This block holds the front bearing of a ventilator's crankshaft on a printed deck. Datum: the shaft's axis, 48 mm above the deck, and the bearing's front face.

- Bearing: 12 × 28 × 8 mm, put in from the front and pushed rearward in use.
- Two steel sleeves, 10 mm in diameter, rise from the deck 12 mm to each side of the axis, 5.5 mm behind the datum face. They end 15 mm up against round steel cross nuts, 13 × 22 mm, which lie parallel to the shaft, centred 18 mm up.
- An M5 thread in the deck, 28 mm left of the axis and 4 behind the face, steadies it.
- The crank turns 7 mm in front of the face, with a 16 mm boss reaching the bearing; the gear starts 19.5 mm behind it.

Each breath lifts the bearing, with 550 N at worst. The nuts pull down with 660 N each. 30 a year.

The lift has to run from the bearing down to the two nuts without tipping the block. I set the bearing 6 mm deep, so that its middle is only 1.5 mm from the line of the sleeves.

The block is printed in solid PETG on its back. The layers then lie in the plane of the pull, and the load doesn't peel them apart. Beside the bearing's opening (45 − 28.5) × 15 = 248 mm² remain, so 550 N gives about 2 MPa on average, even without the buttress.

The head is 15 mm thick. A 9 mm buttress behind it stiffens the block and backs the bearing's shoulder, which has a 20 mm bore. Together they make 24 mm, 1 mm clear of the crank and 1.5 mm of the gear.

The nuts slide into 13.3 mm holes from the front, and the sleeves' 10 mm holes are reamed. The bearing's seat is bored at its height over the foot. A foot 10 mm high reaches left to the M5 screw.

CAD program (build123d, mm):

```python
"""Bearing block, about the shaft's axis: x to the right, y up, z to the front. Its own front face lies on z = 0, 6 mm in front of the bearing's.

AXLE_X, BLOCK_Y, DECK_Z and the other places are measured from the front left bottom corner of the base, whose top is the deck: x to the right, y to the rear, z up.
"""

from build123d import *

DECK_Z = 60
EDGE = 0.3
SEAT_GRIP = 0.08
AXLE_X, AXLE_Z = 236.5, 108
FRONT_BEARING = (12, 28, 8, 17.1)
BLOCK_Y, BLOCK_T, BLOCK_R = 133, 15, 22.5
BLOCK_SUNK, BLOCK_MOUTH, BLOCK_BORE = 6, 28.5, 20  # the bearing lies deep in the block, right over the two screws that hold it down
BUTTRESS_T, BUTTRESS_H, BUTTRESS_R, BUTTRESS_ROOT_R = 9, 20, 13, 18  # behind the block; it narrows to a boss round the shaft
EAR_X0, EAR_Y0, EAR_Y1, EAR_H, EAR_SCREW = 202.5, 137, 152, 10, (208.5, 143)  # the block's foot
EAR_BLEND, EAR_SPOT = 3, 10.6  # its root, and the washer's seat
BLOCK_PITCH, BLOCK_SCREW_Y = 24, 144.5
BARREL_D = 13
BARREL_L = 22
BARREL_Z = 78
BARREL_PLAY = 0.3
LIMITER_D = 10
DOWN = (Align.CENTER, Align.CENTER, Align.MAX)
CLEARANCE = {2: 2.4, 2.5: 2.9, 3: 3.4, 4: 4.5, 5: 5.5}  # screw holes; a heat-set insert's hole is its thread + 1
BLOCK_SCREWS = [(AXLE_X + i * BLOCK_PITCH / 2, BLOCK_SCREW_Y) for i in (-1, 1)]
FRONT_SEAT = FRONT_BEARING[1] - SEAT_GRIP

foot, lobe = DECK_Z - AXLE_Z, BLOCK_R - BLOCK_PITCH / 2
deck = Plane((-AXLE_X, foot, BLOCK_Y), (1, 0, 0), (0, 1, 0))  # sketches on it are in the base's x and y
with BuildPart() as block:
    with BuildSketch() as head:  # it reaches down round the barrel nuts
        Circle(BLOCK_R)
        Rectangle(2 * BLOCK_R, AXLE_Z - BARREL_Z + lobe, align=(Align.CENTER, Align.MAX))
        fillet(head.vertices().group_by(Axis.Y)[0], lobe)
    extrude(amount=-BLOCK_T)
    with BuildSketch(deck):  # pedestal
        with Locations((AXLE_X, EAR_Y0)):
            Rectangle(2 * BLOCK_R, BLOCK_Y + BLOCK_T - EAR_Y0, align=(Align.CENTER, Align.MIN))
    extrude(amount=-foot)
    with BuildSketch(Plane.XY.offset(-BLOCK_T)):  # buttress
        Polygon((0, foot), (BLOCK_R, foot), (BLOCK_R, foot + BUTTRESS_H), (BUTTRESS_R, -BUTTRESS_R / 2), (0, 0), align=None)
        mirror(about=Plane.YZ)
    extrude(amount=BUTTRESS_T, dir=(0, 0, -1))
    with Locations((0, 0, -BLOCK_T)):
        Cone(BUTTRESS_R, BUTTRESS_ROOT_R, BUTTRESS_T, align=DOWN)
    with BuildSketch(deck):  # foot
        with Locations((EAR_X0, EAR_Y0)):
            Rectangle(AXLE_X - EAR_X0, EAR_Y1 - EAR_Y0, align=Align.MIN)
    extrude(amount=EAR_H)
    fillet(block.edges().filter_by(Axis.Z).sort_by_distance((-BLOCK_R, foot + EAR_H, -BLOCK_T))[0], EAR_BLEND)
    with Locations(deck.offset(EAR_H + EAR_BLEND)):
        with Locations(EAR_SCREW):
            CounterBoreHole(CLEARANCE[5] / 2, EAR_SPOT / 2, EAR_BLEND, EAR_H + EAR_BLEND)
    Hole(BLOCK_BORE / 2)
    Hole(BLOCK_MOUTH / 2, BLOCK_SUNK)
    with Locations((0, 0, -BLOCK_SUNK)):  # the bearing's seat
        CounterSinkHole(FRONT_SEAT / 2, BLOCK_MOUTH / 2, FRONT_BEARING[2], 60)
    with Locations(*[(x - AXLE_X, BARREL_Z + BARREL_PLAY / 2 - AXLE_Z) for x, _ in BLOCK_SCREWS]):  # the barrel nuts stop on these holes' floors
        Hole((BARREL_D + BARREL_PLAY) / 2, BLOCK_SCREW_Y + BARREL_L / 2 - BLOCK_Y)
    with Locations(*[Location((x - AXLE_X, foot, BLOCK_Y - y), (90, 0, 0)) for x, y in BLOCK_SCREWS]):
        CounterSinkHole(LIMITER_D / 2, LIMITER_D / 2 + EDGE, BARREL_Z - DECK_Z, 90)

result = block.part
```
